We need the sloping edge piece for a trapezoid roof pane on a glass box. Measured along the frame's outline, the edge is 102.8 mm long. At its lower end it meets the eave rail at an inside angle of 51.1 degrees; at its upper end it meets the slot rail at 128.9 degrees. Both of those are brass U-channels, 3.1 mm across, 5 deep and 0.4 in the wall, open toward the glass. The pane is 2 mm float glass, its edge 0.9 mm inside the outline, and weighs about 1 N. Both corners are soft-soldered with an iron and stay in view, so the faces must run through flush. A neighbouring roof frame lies along the rail's back and is soldered to it inside the box, with a 15 mm tack at each end and in the middle. Each box has four, two per roof pane: 80,000 a year.

Flush corners call for the neighbours' own section, so this is the same 3.1 x 5 x 0.4 channel in half-hard C260 brass, notched flat and roll-formed. The model shows the legs as the pane spreads them, 2.0 mm apart at the lips; they are rolled in to a gap of 1.7, so that they spring onto the glass and it braces the frame. The work lies in the two ends. Each mitre halves its corner: 25.6 degrees at the eave and 64.4 at the slot. Over the 5 mm depth the lips are therefore cut back 5 / tan 25.6 = 10.4 mm at the eave, but only 2.4 mm at the slot.

Only the legs are mitred. The back ends square, 0.8 short of the outline at the sharp corner and 0.2 at the blunt one, where it clears the next rail's back. As the section is symmetrical about the pane, the same piece turned over serves the other side of the trapezoid, and no left and right versions are needed.

The model, in CadQuery:

```python
"""Roof side rail."""

from math import atan2, degrees, hypot, radians, tan
import cadquery as cq

LENGTH, WIDTH = 315, 145
RISE, SLOT_L, SLOT_W = 43, 186, 10  # the slot takes an A7 envelope, 133 x 184, either way round
ROOF_RUN = (WIDTH - SLOT_W) / 2
RAIL_W, RAIL_H = 3.1, 5
STRIP, BEND_R = 0.4, 0.5  # wall and inside radius; the groove, 2.3 at its root, takes float glass of 1.8 to 2.2
GLASS = 2
LEG = RAIL_H - BEND_R - STRIP
LEAN = degrees(atan2((RAIL_W - GLASS) / 2 - STRIP, LEG))  # on the pane
ROOF = (LENGTH, SLOT_L, hypot(RISE, ROOF_RUN))


def base_angle(panel):
    base, top, height = panel
    return degrees(atan2(height, (base - top) / 2))


def edges_of(panel):
    """Length and the two corner angles of a panel's base, side and top."""
    base, top, height = panel
    low, high = base_angle(panel), 180 - base_angle(panel)
    return (base, low, low), (hypot(height, (base - top) / 2), low, high), (top, high, high)


def rail(length, first, second):
    """U-channel along x, open toward +y, as it sits on the pane. The legs are mitred; the back ends square, clear of its neighbour's."""
    a, b = (1 / tan(radians(angle / 2)) for angle in (first, second))
    back = RAIL_W / 2 + (BEND_R + STRIP) * tan(radians(LEAN))
    front = back - 2 * RAIL_H * tan(radians(LEAN))
    channel = (
        cq.Workplane("YZ", origin=(-length / 2, 0, 0))
        .polyline([(0, -back), (2 * RAIL_H, -front), (2 * RAIL_H, front), (0, back)])
        .close()
        .extrude(length)
        .edges("|X").edges("<Y").fillet(BEND_R + STRIP)
        .faces("|X").shell(-STRIP)
    )
    mitre = (
        cq.Workplane("XY", origin=(-length / 2, 0, -RAIL_W))
        .polyline([(a * STRIP, 0), (length - b * STRIP, 0), (length - b * STRIP, STRIP), (length - b * RAIL_H, RAIL_H),
                   (a * RAIL_H, RAIL_H), (a * STRIP, STRIP)])
        .close()
        .extrude(2 * RAIL_W)
    )
    return channel.intersect(mitre)


result = rail(*edges_of(ROOF)[1])
```
